Each arm of our spraying drone is a 35 mm round tube with a 15 mm hole in its top. Three motor leads, 3.5 mm thick, enter there side by side across the tube at 5 mm pitch. The hole's sharp edge must not chafe them, and rain and spray must stay out of the tube.

Design the part that closes the hole round the leads. Measured along the tube from the hole's centre, a hose clip begins 22 mm inboard and the motor's clamp 52 mm outboard. The part has to be in place before the clamp goes on, and must not creep along the tube under vibration. It sees sun, pesticide and a daily rinse. There are six arms to a craft, so 18,000 a year.

A soft band round the tube can grip and seal without any fixing. I compression-mould it in EPDM, which stands sun and water-based chemicals. The bore is 34 mm, so the band stretches 1 mm onto the tube and holds itself.

It is 54 mm long with a 2 mm wall. It starts 11 mm inboard of the hole's centre, which covers the edge by 3.5 mm, and runs 43 mm outboard. That long end gives most of the grip and stops 9 mm short of the clamp.

Over the hole an 18 mm boot stands 2 mm above the band and gives each lead a longer seat. The outer leads clear the hole's sharp edge by only 0.75 mm, so with no rubber between them a band set 1 mm askew would let a lead chafe there. A plug under the boot therefore lines the hole. It is 15 mm across and 2 mm deep from the bore all over, with its end curved like the bore. Beside the outer leads the tube's wall reaches 3 mm below the tube's top, and a flat end at 2 mm would leave the edge bare there. The curved plug fills the hole through the tube's 1.2 mm wall and keeps the band centred on it. At fitting, the band is stretched along the tube until the plug drops into the hole.

Holes of the leads' own size would have no squeeze, and the stretch onto the tube would open them by about 0.1 mm more and let water in. I mould the three holes at 3 mm, which leaves about 0.4 mm of squeeze on the tube, and the seal there has still to be proved by a spray test.

The part in FreeCAD (millimetres):

```python
"""Wire sleeve. It covers the hole in the tube, and the motor's three leads pass through its boot and the plug that lines the hole.

The origin is on the tube's axis at the band's inboard end. x runs outboard and z up; the hole's centre is at x = 11."""

import FreeCAD as App
import Part
from FreeCAD import Vector

STRETCH = 1
TUBE_D = 35
WIRE_HOLE_R, WIRE_HOLE_D = 701, 15
PHASE_D, PHASE_SQUEEZE = 3.5, 0.5  # the holes are moulded smaller than the leads, to seal on them
PHASE_PITCH = 5
BAND_FROM, BAND_L, BAND_T, BOOT_D, BOOT_H, PLUG_H = 690, 54, 1.5, 18, 2, 2
PHASE_HOLES = [Vector(WIRE_HOLE_R - BAND_FROM, s * PHASE_PITCH, 0) for s in (-1, 0, 1)]


def band_cylinder(radius):
    """A cylinder on the tube's axis, as long as the band. Its seam is at the bottom, away from the boot."""
    return Part.makeCylinder(radius, BAND_L).rotated(Vector(0, 0, 0), Vector(0, 1, 0), 90)


sleeve = band_cylinder(TUBE_D / 2 + BAND_T)
sleeve = sleeve.fuse(Part.makeCylinder(BOOT_D / 2, TUBE_D / 2 + BAND_T + BOOT_H, PHASE_HOLES[1])).removeSplitter()
sleeve = sleeve.cut(band_cylinder((TUBE_D - STRETCH) / 2))
# the plug, whose end is then curved like the bore
sleeve = sleeve.fuse(Part.makeCylinder(WIRE_HOLE_D / 2, TUBE_D / 2, PHASE_HOLES[1])).removeSplitter()
sleeve = sleeve.cut(band_cylinder((TUBE_D - STRETCH) / 2 - PLUG_H))
for p in PHASE_HOLES:
    sleeve = sleeve.cut(Part.makeCylinder((PHASE_D - PHASE_SQUEEZE) / 2, TUBE_D, p))

result = sleeve.removeSplitter()
Part.show(result)
```
